Please design the housing that holds one wheel-shaft bearing under a 10 t rail cart; we need 480 a year. Datum: the shaft's axis, with z = 0 at the end cover's joint and z running toward the wheel.

- Roller bearing, 90 outside and 23 wide, middle at z = 20.5. It must slide 0.5 either way, and takes grease through a groove at its middle.
- Shaft seal, 80 outside, from z = 35 to 43, on a 60 shaft.
- Cover: 132 across, 90 spigot, four M8 screws on a 112 circle, at 45 degrees to the direction of the frame.
- Frame pad: milled face 70 above the axis, 240 x 45, centred on z = 23. M16 threads at ±98; 10 mm dowels at ±45, standing out 12.
- A shaft collar turns at z = 50.

The bearing pushes up with 14.6 kN. Dust and scale surround it.

At 480 a year a sand-casting pattern pays, and a casting puts metal only where it is needed. Ductile iron stands the knocks of rail joints better than grey iron.

The body is an arch of 68 radius round the bearing, 46 wide, with a foot 236 long. Sides draft by 1.5 degrees. At the cover's face 22 mm surround the chamfered bore.

The foot is machined first, then both seats in one set-up, so that seal and bearing share an axis. The 90 H7 bore runs to z = 34. The bearing ends at 32, so it can slide without meeting the shoulder. The seal's 80 seat runs to 43, and a 70 opening clears the shaft. Housing and collar stay at least 3.5 apart.

Spot faces leave 20 under the M16 bolts. Dowel holes are 15 deep for pins standing out 12. A tapped M6 way leads grease to the bearing's groove. Pressure in the bore is only 14,600 / (90 x 23) = 7 MPa.

CAD program (build123d, mm):

```python
"""Bearing housing."""

import math
from build123d import *

LAND_END = 64
LEAD_IN = 1
HOUSING_OUT, HOUSING_W, HOUSING_R = 96, 46, 68  # its cover face from the wheel's middle
HOUSING_H, HOUSING_L, HOUSING_FOOT, HOUSING_FILLET, DRAFT = 70, 236, 20, 8, 1.5
HOUSING_BOLT, HOUSING_DOWEL, SPOT_D, SPOT_DEEP = 98, 45, 32, 3
BORE_D, BORE_DEEP = 90, 34  # H7 seat of bearing 22210, in which its outer ring may slide
SEAL_D = 80
SEAL_DEEP = 43
LIP_D = 70
NIPPLE_SPOT, NIPPLE_TAP = 14, 9
COVER_PCD = 112
COVER_SCREWS = 4
COVER_TAP = 18
DOWEL_D = 10
DOWEL_HOLE = 15
DOWEL_PLAY = 0.05
CLEAR = {4: 4.5, 6: 6.6, 8: 9, 10: 11, 12: 13.5, 16: 17.5}  # clearance holes of ISO 273
BEARING_B = 23  # width
BEARING_AT = HOUSING_OUT - LAND_END - BEARING_B / 2  # its middle and the grease way, from the housing's cover face
COVER_HOLES = [(COVER_PCD / 2 * math.cos(a), COVER_PCD / 2 * math.sin(a)) for a in (math.radians(45 + 360 * k / COVER_SCREWS) for k in range(COVER_SCREWS))]
UP, DOWN = (Align.CENTER, Align.CENTER, Align.MIN), (Align.CENTER, Align.CENTER, Align.MAX)


def housing_outline(top):
    """The casting seen along its bore, with the foot's face at x = top."""
    under = HOUSING_H - HOUSING_FOOT - SPOT_DEEP
    with BuildSketch(mode=Mode.PRIVATE) as outline:
        with BuildLine():
            Polyline((0, -HOUSING_R), (under, -HOUSING_R), (under, -HOUSING_L / 2), (top, -HOUSING_L / 2), (top, HOUSING_L / 2), (under, HOUSING_L / 2), (under, HOUSING_R), (0, HOUSING_R))
            ThreePointArc((0, HOUSING_R), (-HOUSING_R, 0), (0, -HOUSING_R))
        make_face()
        fillet(outline.vertices().filter_by(lambda v: abs(v.X - under) < 0.01 and abs(v.Y) < HOUSING_R + 1), HOUSING_FILLET)
    return outline.sketch


with BuildPart() as housing:  # z = 0 is the cover's face, the wheel lies at +z, the foot at +x
    extrude(housing_outline(HOUSING_H + 4), amount=HOUSING_W, dir=(0, 0, 1), taper=DRAFT)
    split(bisect_by=Plane.YZ.offset(HOUSING_H), keep=Keep.BOTTOM)
    for d, deep in ((BORE_D, BORE_DEEP), (SEAL_D, SEAL_DEEP), (LIP_D, HOUSING_W)):
        Cylinder(d / 2, deep, align=UP, mode=Mode.SUBTRACT)
    for d, z in ((BORE_D, 0), (SEAL_D, BORE_DEEP)):
        with Locations((0, 0, z)):
            Cone(d / 2 + LEAD_IN, d / 2, LEAD_IN, align=UP, mode=Mode.SUBTRACT)
    with Locations(*COVER_HOLES):
        Cylinder(8 / 2, COVER_TAP, align=UP, mode=Mode.SUBTRACT)  # tapped M8
    with Locations(Plane.YZ.offset(HOUSING_H)):
        with Locations((-HOUSING_BOLT, HOUSING_W / 2), (HOUSING_BOLT, HOUSING_W / 2)):
            Cylinder(CLEAR[16] / 2, HOUSING_FOOT, align=DOWN, mode=Mode.SUBTRACT)
            with Locations((0, 0, -HOUSING_FOOT)):
                Cylinder(SPOT_D / 2, HOUSING_FOOT, align=DOWN, mode=Mode.SUBTRACT)
        with Locations((-HOUSING_DOWEL, HOUSING_W / 2), (HOUSING_DOWEL, HOUSING_W / 2)):
            Cylinder((DOWEL_D + DOWEL_PLAY) / 2, DOWEL_HOLE, align=DOWN, mode=Mode.SUBTRACT)
    with Locations(Plane((0, HOUSING_R - SPOT_DEEP, BEARING_AT), z_dir=(0, 1, 0))):  # the grease nipple's way, tapped M6
        Cylinder(NIPPLE_SPOT / 2, 2 * SPOT_DEEP, align=UP, mode=Mode.SUBTRACT)
        Cylinder(6 / 2, NIPPLE_TAP, align=DOWN, mode=Mode.SUBTRACT)
        Cylinder(5 / 2, HOUSING_R / 2, align=DOWN, mode=Mode.SUBTRACT)

result = housing.part
```
